A hub on the rear end of a servo motor's shaft carries a glass code disc (31 x 10.5 x 1 mm) and, on top of it, a ring magnet (14 x 10 x 1 mm) that counts turns, at up to 5000 rpm. Taking the rear face of the bearing's inner ring as zero, the shaft's stub is 7.98 mm thick and ends at 5 mm with an M3 thread, a fixed steel screen with a 16.5 mm hole ends at 3 mm, the disc must lie from 6.5 to 7.5 mm, and a sensor faces the magnet at 9 mm, on a board at 10.1 mm. The hub must also hold the inner ring, which can be pressed between 12.6 and 17 mm diameter, and the disc is moved sideways by up to 0.25 mm to centre its tracks before its glue sets; yearly need is 20,000.

I turn the hub from 6061-T6 bar: aluminium is light and does not disturb the turn magnet. Nose and bore are cut first, and the disc's seat then runs true to them from a collet.

- The 8 mm bore is 5.5 mm deep, 0.5 mm more than the stub. The M3 screw therefore pulls the hub's face onto the inner ring and not onto the shaft's end.
- The nose is 15 mm across, which reaches the ring's face and passes the screen with 0.75 mm all round.
- An 18 mm flange, 1 mm thick, supports the disc at 6.5 mm.
- The spigot is 9.95 mm. It centres the magnet closely but leaves the disc 0.27 mm each way for alignment.
- The screw is an M3 x 8 button head to ISO 7380. Its head, 1.65 mm high, sits in a 6.5 mm recess on a 1.5 mm web and ends at 8.65 mm, 1.45 mm short of the board. A cap head, 3 mm high, would leave only 0.1 mm and must not be used.

There is no key, so the encoder's zero has to be stored after the hub is fitted.

The model, in OpenSCAD:

```openscad
// Encoder hub.

$fn = 96;

LEAD_IN = 0.4;
M3_CLEAR = 3.4;
HUB_BORE = 8;
HUB_BORE_L = 5.5;
HUB_D = 15;
HUB_WEB = 1.5;
HUB_FLANGE_D = 18;
HUB_FLANGE_T = 1;
DISC_SEAT = 6.5;
HUB_L = 8.5;
HUB_SPIGOT_D = 9.95;
HUB_RECESS_D = 6.5;

spigot = HUB_SPIGOT_D / 2;
web = HUB_BORE_L + HUB_WEB;

// Half of the hub, from (radius, z) corners, revolved about Z.
module hub() {
    rotate_extrude()
        polygon([
            [HUB_BORE / 2 + LEAD_IN, 0],
            [HUB_D / 2, 0],
            [HUB_D / 2, DISC_SEAT - HUB_FLANGE_T],
            [HUB_FLANGE_D / 2, DISC_SEAT - HUB_FLANGE_T],
            [HUB_FLANGE_D / 2, DISC_SEAT],
            [spigot, DISC_SEAT],
            [spigot, HUB_L - 0.3],
            [spigot - 0.3, HUB_L],
            [HUB_RECESS_D / 2, HUB_L],
            [HUB_RECESS_D / 2, web],
            [M3_CLEAR / 2, web],
            [M3_CLEAR / 2, HUB_BORE_L],
            [HUB_BORE / 2, HUB_BORE_L],
            [HUB_BORE / 2, LEAD_IN]
        ]);
}

hub();
```
